Each of a robot's two drive wheels hangs on a short axle that joins it to its gear. 100,000 a year.

Datum: inner side of the tyre; z outboard.

- Wheel hub: square hole 3.04 mm wide, z 2.3 to 9.7. A spring clip for a 2.3 mm groove keeps it on at the inner end.
- Bush: bore 4.04 mm, z 10 to 18.
- Gear: hexagonal hole, 4.35 mm across flats, z 18.2 to 31.4.
- Cover: bore 4.15 mm from z 31.6, closed at 34.6.
- Assembly: the axle goes through the bush from outboard, then gear and cover follow, and the wheel comes last.
- Wheel load 17 N at z 7.5; torque up to 0.48 N m, both ways.
- Damp floors.

Everything inboard of the gear has to pass through a 4 mm bush. That limits the square to 3 mm with corners rounded by 0.4, which is 3.9 mm across them. The square is also the weakest section in torsion: 480 N mm / (0.208 × 27 mm³) is about 85 MPa, comfortable for steel.

The journal is 4 mm. The load acts 6.5 mm from the middle of the bush, so 17 N bend it with 110 N mm, or 18 MPa. Further out a hexagon, 4.2 mm across flats with its corners cut to 4.7 mm, drives the gear and can't slip into the bush. A plain 4 mm end runs in the cover.

The thickness only steps up and down along one axis, so at 100,000 a year I have it cold headed from C10C. The collar is trimmed to the hexagon and the clip's groove rolled. Zinc keeps off the rust.

A clip for a 2.3 mm groove is made for shafts of 3 to 4 mm, so the tip has 3 mm, measured over the rolled edges of the groove. That gives the clip a shoulder of 0.35 mm, where a tip of 2.85 mm would leave only 0.275. Like the square, the tip still passes through the hub's 3.04 mm hole. Between groove and square it slopes off to 2.8 mm.

The model, in build123d:

```python
"""Axle."""

import math
from functools import cache
from build123d import *

DRAFT = 0.6
TYRE_Y = 100
AXLE_D, AXLE_Y0, AXLE_Y1 = 4, 100.6, 134.5
AXLE_SQUARE, AXLE_HEX, HUB_FACE, HUB_END = 3, 4.2, 2.3, 9.7  # the square drives the hub, the hexagon takes the gear; the hub's faces count from TYRE_Y
CASE_FLOOR = 118
CASE_RIM = 131.6


def polar(r, angle, x=0, y=0):
    return x + r * math.cos(math.radians(angle)), y + r * math.sin(math.radians(angle))


def outline(points, blends=None):
    """A polygon; blends is one corner radius for all, or {corner: radius}."""
    with BuildSketch() as sketch:
        Polygon(*points, align=None)
        for k, r in (blends if isinstance(blends, dict) else {}).items():
            fillet(sketch.vertices().sort_by_distance(points[k])[0], r)
        if blends and not isinstance(blends, dict):
            fillet(sketch.vertices(), blends)
    return sketch.sketch


def drafted(sketch, z0, z1, slope=DRAFT):
    """The sketch at z0, extruded to z1 and drawn in by the draft (out, if it is negative)."""
    way = Vector(0, 0, math.copysign(1, z1 - z0))
    with BuildPart() as part:
        extrude(sketch.moved(Pos(0, 0, z0)), abs(z1 - z0), dir=way)
        if slope:
            draft([f for f in part.faces() if abs(f.normal_at().Z) < 0.5], Plane((0, 0, z0), z_dir=way), slope)
    return part.part


def block(x0, x1, y0, y1, z0, z1, r=0, slope=DRAFT):
    """A rib, pad or pocket with its size at z0."""
    return drafted(outline([(x0, y0), (x1, y0), (x1, y1), (x0, y1)], r), z0, z1, slope)


def boss(x, y, d, z0, z1, slope=DRAFT):
    """A round boss or pocket of diameter d at z0."""
    place = Plane((x, y, z0), x_dir=(1, 0, 0), z_dir=(0, 0, z1 - z0))
    if not slope:
        return Solid.make_cylinder(d / 2, abs(z1 - z0), place)
    return Solid.make_cone(d / 2, d / 2 - abs(z1 - z0) * math.tan(math.radians(slope)), abs(z1 - z0), place)


def bore(x, y, d, z0, z1):
    return boss(x, y, d, z0, z1, 0)


def turned(points, blends=None, span=360):
    """The section (r, z) revolved about z, evenly to both sides of +x."""
    with BuildPart() as part:
        revolve(outline(points, blends).moved(Rot(0, 0, -span / 2) * Rot(90, 0, 0)), Axis.Z, span)
    return part.part


def hexagon(across_flats, r=0):
    return outline([polar(across_flats / math.sqrt(3), a) for a in range(0, 360, 60)], r)


AXLE_TIP, AXLE_ROOT = 3, 2.3  # with the groove for a clip DIN 6799 2.3, which is made for shafts of 3 to 4
AXLE_SQUARE_R, AXLE_HEX_D = 0.4, 4.7  # the corners of square and hexagon are rounded
AXLE_GROOVE, AXLE_FLATS, AXLE_COLLAR = (HUB_FACE - 0.7, HUB_FACE - 0.05), (HUB_FACE + 0.3, HUB_END), (CASE_FLOOR + 0.2 - TYRE_Y, CASE_RIM - 0.3 - TYRE_Y)


@cache
def make_axle():
    """z = 0 is the inboard face of the tyre. All that lies inboard of the hexagon passes through the bush."""
    r, tip, half, start, end = AXLE_D / 2, AXLE_TIP / 2, AXLE_SQUARE / 2, AXLE_Y0 - TYRE_Y, AXLE_Y1 - TYRE_Y
    with BuildPart() as axle:
        add(turned([(0, start), (tip - 0.2, start), (tip, start + 0.2), (tip, AXLE_FLATS[0] - 0.1), (tip - 0.1, AXLE_FLATS[0]), (tip - 0.1, HUB_END),  # the groove's edge slopes off before the square
                    (r, HUB_END), (r, end - 0.3), (r - 0.3, end), (0, end)]))
        add([block(-half, half, -half, half, *AXLE_FLATS, AXLE_SQUARE_R, 0), drafted(hexagon(AXLE_HEX), *AXLE_COLLAR, 0) & bore(0, 0, AXLE_HEX_D, *AXLE_COLLAR)])
        add(coil(AXLE_D, (AXLE_D - AXLE_ROOT) / 2, AXLE_GROOVE[1] - AXLE_GROOVE[0]).moved(Pos(0, 0, AXLE_GROOVE[0])), mode=Mode.SUBTRACT)
    return axle.part


def coil(d, wire, length):
    with BuildPart() as spring:
        with BuildSketch():
            Circle(d / 2)
            Circle(d / 2 - wire, mode=Mode.SUBTRACT)
        extrude(amount=length)
    return spring.part


result = make_axle()
```
